- Catches spills under a rack of sample tubes, and blocks the rack if it is pushed in the wrong way round.
- Datum: the cabinet floor, on the rack's centre line; y counts inward from the front.
- Side tracks and rack runners leave 209 mm between them.
- Rear wall at y 530. A cross plate at y 472 hangs down to 13 mm above the floor.
- With the rack home, its front skirt ends at y 11.5. The skirt's lower edge is 4 mm above the floor; on a reversed rack it enters first and must be stopped at the mouth.
- Spill to hold: 1 L of dilute acid or buffer.
- Drawn out forward by hand for emptying.
- 40 a year.

A litre in so low a space needs the whole floor, so the tray is 207 × 515 mm and 12 mm high. It holds 1.1 L, slides between the tracks with 1 mm a side, and passes 1 mm under the cross plate.

I thermoform it from PVC sheet. The material stands the acid, the shape has no seams, and forty a year need only a simple tool. The walls lean 5° to release from it, corners have a 12 mm radius, and the wall is 1.3 mm.

The front rim starts at y 14, just behind the skirt of a correctly placed rack. A reversed skirt, 4 mm above the floor, meets 8 mm of rim and pushes the tray against the rear wall. A full tray can't be drawn out safely, however slowly: a litre stands 9.6 mm deep, 1.1 mm below the rim, and a tilt of a quarter of a degree spills it. With the rack out, the liquid must be soaked up or sucked off where it lies, with gloves on, before the tray is drawn out by its front wall; it has no lip or handle.

The model, in CadQuery:

```python
"""Drip tray."""

import math
import cadquery as cq

TRAY_W, TRAY_Y, TRAY_H, TRAY_T, TRAY_CORNER, TRAY_DRAFT = 207, (14, 529), 12, 1.3, 12, 5  # it holds 1.1 L


def tray_body(inset, top=TRAY_H):
    """The tray's outside, or with an inset the room within it."""
    lean = math.tan(math.radians(TRAY_DRAFT))
    less = inset + lean * (TRAY_H - inset)
    outline = (
        cq.Sketch()
        .rect(TRAY_W - 2 * less, TRAY_Y[1] - TRAY_Y[0] - 2 * less)
        .vertices()
        .fillet(TRAY_CORNER - less)
    )
    return (
        cq.Workplane("XY")
        .workplane(offset=inset)
        .placeSketch(outline)
        .extrude(top - inset, taper=-TRAY_DRAFT)
        .faces("<Z")
        .edges()
        .fillet(3.5 - inset)
    )


def make_drip_tray():
    """It lies loose between the tracks, and draws out at the front. A rack that is the wrong way round meets it with its skirt. The origin is the middle of its underside, at y 271.5 from the front."""
    return tray_body(0).cut(tray_body(TRAY_T))


result = make_drip_tray()
```
